Two 25 mm pull straps run down over the wearer's buttocks from a back-mounted winch, 168 mm apart, and this piece joins them so that they stay in place and, while the legs stand level, keeps their buckles off the body. From the midpoint between the straps, at the height of the two 14 mm high cloth loops that are sewn to it and guide them, the buckles lie 26 mm lower and 83.25 mm to each side; each is 32 mm wide and 38 mm high. In walking the straps slide up and down by turns, so it must not tie them together lengthwise, and it takes their pressure on the body but not their 98 N pull. People sit, sweat and kneel in it, and 1,500 are wanted each year.

It has to bend with the body, yet hold two straps apart, so it is die-cut from stiffened cloth 3 mm thick. Plain cloth would gather between the straps, and a moulded plate would be hard to sit on.

The outline is 204 mm wide and 83 mm high. It reaches 48 mm below the middle of the loops, 3 mm past the buckles' lower ends, so cloth lies between each buckle and the wearer while the straps are level.

The lower edge is cut away in the middle, 42.5 mm deep, and narrows from 106 to 58 mm. That leaves a lobe behind each buckle, free to follow its own thigh, and a band 40.5 mm high to keep the spacing.

The outer corners are rounded to 8 mm and the inner ones to 6 mm, against chafing. There are no holes: the straps run only in the sewn loops.

The part in FreeCAD (millimetres):

```python
"""Bridge."""

import math
import FreeCAD as App
import Part
from FreeCAD import Vector

LOCK_L = 38
BRIDGE_T = 3
BRIDGE = [(0, 408.5, 0), (29, 408.5, 6), (53, 366, 6), (100.5, 366, 8), (102, 449, 8)]
LEG_LOCK_Z = 388
KEEPER_H = 14
KEEPER_Z = LEG_LOCK_Z + (LOCK_L + KEEPER_H) / 2


def rounded(corners):
    """A polygon whose corners (x, y, radius) are rounded."""
    points = [Vector(x, y, 0) for x, y, r in corners]
    arcs = []
    for i, (x, y, r) in enumerate(corners):
        p = points[i]
        u = (points[i - 1] - p).normalize()
        v = (points[(i + 1) % len(points)] - p).normalize()
        half_angle = u.getAngle(v) / 2
        setback = r / math.tan(half_angle)
        middle = p + (u + v).normalize() * (r / math.sin(half_angle) - r)
        arcs.append((p + u * setback, middle, p + v * setback))
    edges = []
    for i, (start, middle, end) in enumerate(arcs):
        edges.append(Part.Arc(start, middle, end).toShape())
        edges.append(Part.LineSegment(end, arcs[(i + 1) % len(arcs)][0]).toShape())
    return Part.Face(Part.Wire(edges))


def both_halves(half):
    return [c for c in half if c[0]] + [(-x, y, r) for x, y, r in reversed(half) if x]


def lowered(corners, z):
    return [(c[0], c[1] - z, *c[2:]) for c in corners]


def bridge():
    return rounded(lowered(both_halves(BRIDGE), KEEPER_Z)).extrude(Vector(0, 0, BRIDGE_T))


result = bridge()
Part.show(result)
```
